- Parts a laser cutter's cutting chamber from the tube bay behind it. 300 a year.
- Datum: deck top, machine's middle.
- Spans between the cabinet's side walls, inner faces at x ±968.5, up to the underside of the top sheet at 328.5. The top sheet lies between x ±715 and needs a seat to be welded to.
- The side walls have a base flange on the deck, 26 wide and 1.5 thick. Two console rims, 1.5 thick with inner faces at x ±715, hang down to 300 above the deck.
- Drive belts, 15 wide, cross at x ±800, from 23 to 54 above the deck. They are already fitted when the wall comes down from above with the hood.
- The laser beam, about 15 across, crosses at x -910, 155 above the deck.
- Smoke and stray light on one side; no load but the hood's own stiffness.

Since the wall is lowered over fitted belts, their openings must be open at the bottom. Each notch runs from x 735 to 835 and 83 high, so the belt has at least 27 mm to the sides and 29 above when the hood comes down by hand.

It is 1.5 mm DC01, laser-cut to fit round its neighbours: small steps at the lower corners pass over the side walls' flanges, and slits near the top take the console rims. A 26 mm flange along the upper edge, folded back, carries the top sheet's weld and keeps the long edge straight.

The beam gets a hole of 50, which leaves about 17 mm all round for alignment. There is no twin at x +910: nothing passes there, so a second hole of 50 would only let smoke and stray light into the tube bay. This makes the wall handed: with the flange folded back, the hole lies on the left as seen from the machine's front. The lower edge stands 14 mm off the deck between x ±690. The wall is welded into the hood and powder-coated with it.

The part in build123d (millimetres):

```python
"""Bay wall. Heights count from the floor, with the deck's top at z = 750, and y from the machine's front."""

import math
from build123d import *

HALF_WIDTH = 970
TOP = 1080
BAY = 715  # half the opening between the consoles
DECK = 750
SKIN = 1.5
RIM, BASE_FLANGE = 30, 26
WALL_Y, WALL_SLOT, WALL_SLOT_X = 1195, 14, 690
BELT_NOTCH = (735, 835, 833)
BEAM_HOLE = 50
LASER_X = -910
LASER_Z = 905
Y = Vector(0, 1, 0)
Z = Vector(0, 0, 1)
CUT = Mode.SUBTRACT


def tangents(before, corner, after, radius):
    """Where an arc of that radius leaves and joins the two lines at a corner, and its middle."""
    a, b = (before - corner).normalized(), (after - corner).normalized()
    half = math.radians(a.get_angle(b)) / 2
    return corner + a * (radius / math.tan(half)), corner + (a + b).normalized() * (radius / math.sin(half) - radius), corner + b * (radius / math.tan(half))


def outline(plane, corners):
    """A closed sketch through corners (u, v), or (u, v, radius) where they are rounded."""
    points, edges, ends = [Vector(*c[:2]) for c in corners], [], []
    for k, corner in enumerate(corners):
        if corner[2:] and corner[2]:
            arc = tangents(points[k - 1], points[k], points[(k + 1) % len(points)], corner[2])
            edges.append(Edge.make_three_point_arc(*arc))
            ends.append((arc[0], arc[2]))
        else:
            ends.append((points[k], points[k]))
    edges += [Edge.make_line(a[1], b[0]) for a, b in zip(ends, ends[1:] + ends[:1]) if (a[1] - b[0]).length > 1e-6]
    return plane * Face(Wire(edges))


def prism(plane, corners, length, mode=Mode.ADD):
    extrude(outline(plane, corners), amount=length, dir=plane.z_dir, mode=mode)


def rods(points, way, d, length, mode=Mode.ADD):
    with Locations([Plane(origin=p, z_dir=way).location for p in points]):
        Cylinder(d / 2, length, align=(Align.CENTER, Align.CENTER, Align.MIN), mode=mode)


def holes(points, way, d, depth):
    rods(points, way, d, depth, CUT)


def fold(plane, path, t, length):
    """Sheet folded along a path, with its thickness to the left of it, extruded from the plane."""
    points = [Vector(*p) for p in path]
    ways = [(b - a).normalized() for a, b in zip(points, points[1:])]
    near, far = [], []
    for p, a, b in zip(points, ways[:1] + ways, ways + ways[-1:]):
        turn, q = a.cross(b).Z, p + Z.cross(a + b) * (t / (1 + a.dot(b)))
        radii = (0, 0) if abs(turn) < 1e-9 else (2 * t, t) if turn > 0 else (t, 2 * t)
        near.append((p.X, p.Y, radii[0]))
        far.append((q.X, q.Y, radii[1]))
    prism(plane, near + far[::-1], length)


def flange(start, end, inward, down, depth, t, mitres=(0, 0), grow=0, lip=0):
    """A flange along the outer corner from start to end, on a sheet that ends two thicknesses short of it.
    mitres: the angles of the folds that it meets; grow: how far the leg reaches past the bend; lip: a return at its tip."""
    start, end = Vector(start), Vector(end)
    along, length = (end - start).normalized(), (end - start).length
    back = lambda k, deep: deep * math.tan(math.radians(mitres[k] / 2)) + 0.3 * bool(mitres[k])
    if along.dot(inward.cross(down)) < 0:
        return flange(end, start, inward, down, depth, t, mitres[::-1], grow, lip)
    a, b, leg = back(0, 2 * t), length - back(1, 2 * t), depth - 2 * t * bool(lip)
    fold(Plane(start + along * a, inward, along), [(lip, depth), (0, depth), (0, 0), (3 * t, 0)] if lip else [(0, 2 * t), (0, 0), (3 * t, 0)], t, b - a)
    prism(Plane(start, down, inward), [(2 * t, a - grow), (leg, back(0, leg) - grow), (leg, length - back(1, leg) + grow), (2 * t, b + grow)], t)


w, high, r = HALF_WIDTH - SKIN, TOP - SKIN, 2 * SKIN
inner, outer, notch = BELT_NOTCH
half = [(WALL_SLOT_X, DECK + WALL_SLOT, 2), (WALL_SLOT_X, DECK), (inner, DECK), (inner, notch, 2), (outer, notch, 2), (outer, DECK),
        (w - BASE_FLANGE, DECK), (w - BASE_FLANGE, DECK + 4), (w, DECK + 4), (w, high), (BAY + 4, high), (BAY + 4, TOP - RIM - 1), (BAY - 2, TOP - RIM - 1), (BAY - 2, high - r)]
with BuildPart() as part:
    prism(Plane.XZ.offset(-WALL_Y - SKIN), half + [(-c[0], *c[1:]) for c in half[::-1]], SKIN)
    flange((2 - BAY, WALL_Y, high), (BAY - 2, WALL_Y, high), -Z, Y, BASE_FLANGE, SKIN)
    holes([(LASER_X, WALL_Y, LASER_Z)], Y, BEAM_HOLE, SKIN)

result = part.part
```
